At 24,000 rpm the copper cage of our spindle motor needs help to stay round and centred. One of these rings does that at each end of the rotor, carried by the shaft.

Measure outward from the end of the rotor iron. The cage's copper end ring has a flange 69.2 mm across up to 5 mm, then a hub 58.6 mm across up to 10 mm. Its bore clears the shaft, so your part has to centre it. The shaft's seat is 46.06 mm in diameter. At the lower end a shaft shoulder, 56 mm across, stands at 18 mm, and your ring must space the rotor off it. The stator's coil heads surround the ring with a 72 mm bore.

The rotor may warm by 100 K. Both ends use the same ring: 800 a year.

Copper is weak for this speed, so a steel rim bands it. The rim's 58.54 mm bore is shrunk over the 58.6 mm hub. Heat tightens the grip, because copper grows more than steel: 58.6 × 5e-6 × 100 = 0.03 mm.

If the copper gave nothing, the rim would see 0.09 / 58.5 × 210,000 = 323 MPa, plus about 57 MPa from its own spin. That calls for 42CrMo4. The ring is turned from tube.

The rim starts at 5.5 mm, half a millimetre clear of the copper flange, and is 4.7 mm thick. Behind the hub the bore steps down to 46 mm for 8 mm of length, a 0.06 mm shrink fit on the shaft. Spin opens this bore by about 57 / 210,000 × 46 = 0.012 mm, so it keeps its hold. At the lower end, the 18 mm face meets the shaft shoulder. At 68 mm outside, the ring clears the coil heads by 2 mm.

The model, in build123d:

```python
"""Support ring."""

from collections import namedtuple
from math import dist
from build123d import *

Section = namedtuple("Section", "outside inside")
ROTOR_BORE = 46
END_RING_H, END_RING_T, END_RING_HUB_R, BAND_GRIP = 10, 5, 29.3, 0.06
SUPPORT_H, BAND_Z, BAND_R = 18, END_RING_T + 0.5, END_RING_HUB_R - BAND_GRIP / 2  # balancing holes are left out
SUPPORT_RING = Section([(34, BAND_Z, 0.3), (34, SUPPORT_H, 0.5)],
                       [(BAND_R, BAND_Z, 0.3), (BAND_R, END_RING_H), (ROTOR_BORE / 2, END_RING_H, 0.5), (ROTOR_BORE / 2, SUPPORT_H, 0.5)])


def chamfered(chain, side):
    """The corners of an outside (side 1) or a bore (side -1), with the chamfers worked in."""
    ends = [(chain[0][0] - side, chain[0][1]), *chain, (chain[-1][0] - side, chain[-1][1])]
    points = []
    for before, (r, z, *size), after in zip(ends, chain, ends[2:]):
        for to_r, to_z, *_ in (before, after) if size else ():
            share = size[0] / dist((r, z), (to_r, to_z))
            points.append((r + (to_r - r) * share, z + (to_z - z) * share))
        if not size:
            points.append((r, z))
    return points


def turned(outside, inside):
    with BuildPart() as body:
        with BuildSketch(Plane.XZ):
            Polygon(*chamfered(outside, 1), *chamfered(inside, -1)[::-1], align=None)
        revolve(axis=Axis.Z)
    return body.part


result = turned(*SUPPORT_RING)
```
